A small servo motor has a stator made of twelve separate teeth, each wound before the ring is closed. This sheet, stacked 56 high to 28 mm, forms one tooth with its share of the yoke.

Sizes are from the motor axis:
- The rotor is 28.1 mm across; keep a running gap of 0.4 to 0.5 mm.
- The closed ring is gripped by an aluminium frame with a cold bore of 52.93 mm and 0.07 mm of interference.
- Each segment spans 30 degrees and must line up with the next by itself.
- The tooth carries 86 turns of 0.425 mm wire over 0.25 mm film.
- Peak motor torque is 1.91 N m, or 0.16 N m a tooth.
- The field alternates at 200 Hz, at most 333 Hz.
- Stacks must hold together while they are handled and wound.
- 67.2 million sheets a year.

At 67 million a year this is work for a progressive die, in 0.5 mm electrical steel M400-50A, which keeps eddy losses down at 200 Hz.

The bore radius of 14.5 mm leaves a 0.45 mm gap, and the outside is 53 mm for the frame's grip. The tooth is 4 mm wide. The yoke is 2.8 mm deep behind the tooth and narrows to about 2 mm at the joints, half the tooth's width, because the tooth's flux splits two ways. The tip spreads to 5.6 mm to gather flux and leaves about 2 mm to the next tip. That is too narrow for easy winding, but the coil goes on before the ring closes.

A rib of 0.45 mm radius on one joint face enters a groove 0.02 mm larger on the next segment, so the bores line up. Two half-sheared dimples, 1 mm across and 0.3 mm high, lie on the tooth's centreline. Each locks into the sheet above it, so the stack needs no weld or glue. The top sheet has two through holes of 0.98 mm in place of its dimples, which would lock it to the next stack in the die. The holes still grip the dimples of the sheet below. Two punches, switched in for every 56th sheet, pierce them. The program draws this sheet as `top_sheet`, and the other 55 as `result`.

CAD program (CadQuery, mm):

```python
"""Stator lamination."""

import math
import cadquery as cq

DIMPLE_GRIP = 0.02  # of one lamination's dimple in the next
TEETH = 12
STATOR_D = 53
STATOR_BORE = 29
LAMINATION_T = 0.5
TOOTH_W = 4
TOOTH_TIP = 14.9  # the back of the tip, from the axis
TOOTH_TIP_W = 5.6
TOOTH_NECK = 15.7
YOKE = 23.7
YOKE_R = 0.4
RIB_OUT = 25.5  # the rib and groove that locate each segment on the next
RIB_R = 0.45
RIB_PLAY = 0.02
DIMPLE_D = 1  # half-sheared: each lamination locks into the next
DIMPLE_H = 0.3
STATOR_DIMPLES = [(19.7, 0), (24.6, 0)]


def polar(radius, degrees):
    return radius * math.cos(math.radians(degrees)), radius * math.sin(math.radians(degrees))


HALF_SLOT = 180 / TEETH


def make_stator_lamination(top=False):
    """The top sheet of a stack has holes in place of dimples, so that it doesn't lock to the next stack in the die."""
    slot = [(0, TOOTH_TIP_W / 2), (TOOTH_TIP, TOOTH_TIP_W / 2), (TOOTH_NECK, TOOTH_W / 2), (YOKE, TOOTH_W / 2), (YOKE, YOKE), (0, YOKE)]
    sector = (
        cq.Workplane("XY")
        .polyline([(0, 0), polar(STATOR_D, -HALF_SLOT), polar(STATOR_D, HALF_SLOT)])
        .close()
        .extrude(LAMINATION_T)
    )
    slots = cq.Workplane("XY").polyline(slot).close().extrude(LAMINATION_T).mirror("XZ", union=True)
    rib = cq.Workplane("XY").moveTo(*polar(RIB_OUT, HALF_SLOT)).circle(RIB_R).extrude(LAMINATION_T)
    groove = cq.Workplane("XY").moveTo(*polar(RIB_OUT, -HALF_SLOT)).circle(RIB_R + RIB_PLAY).extrude(LAMINATION_T)
    yoke_corners = cq.selectors.BoxSelector(
        (YOKE - 0.1, -TOOTH_W / 2 - 0.1, 0), (YOKE + 0.1, TOOTH_W / 2 + 0.1, LAMINATION_T)
    )

    lamination = (
        cq.Workplane("XY")
        .circle(STATOR_D / 2)
        .circle(STATOR_BORE / 2)
        .extrude(LAMINATION_T)
        .intersect(sector)
        .cut(slots)
        .edges("|Z")
        .edges(yoke_corners)
        .fillet(YOKE_R)
        .union(rib)
        .cut(groove)
    )

    dimples = cq.Workplane("XY").pushPoints(STATOR_DIMPLES)
    if not top:
        lamination = lamination.union(dimples.circle(DIMPLE_D / 2).extrude(LAMINATION_T + DIMPLE_H))
    return lamination.cut(
        dimples.circle((DIMPLE_D - DIMPLE_GRIP) / 2).extrude(LAMINATION_T if top else DIMPLE_H, combine=False)
    )


top_sheet = make_stator_lamination(top=True)  # every 56th
result = make_stator_lamination()
```
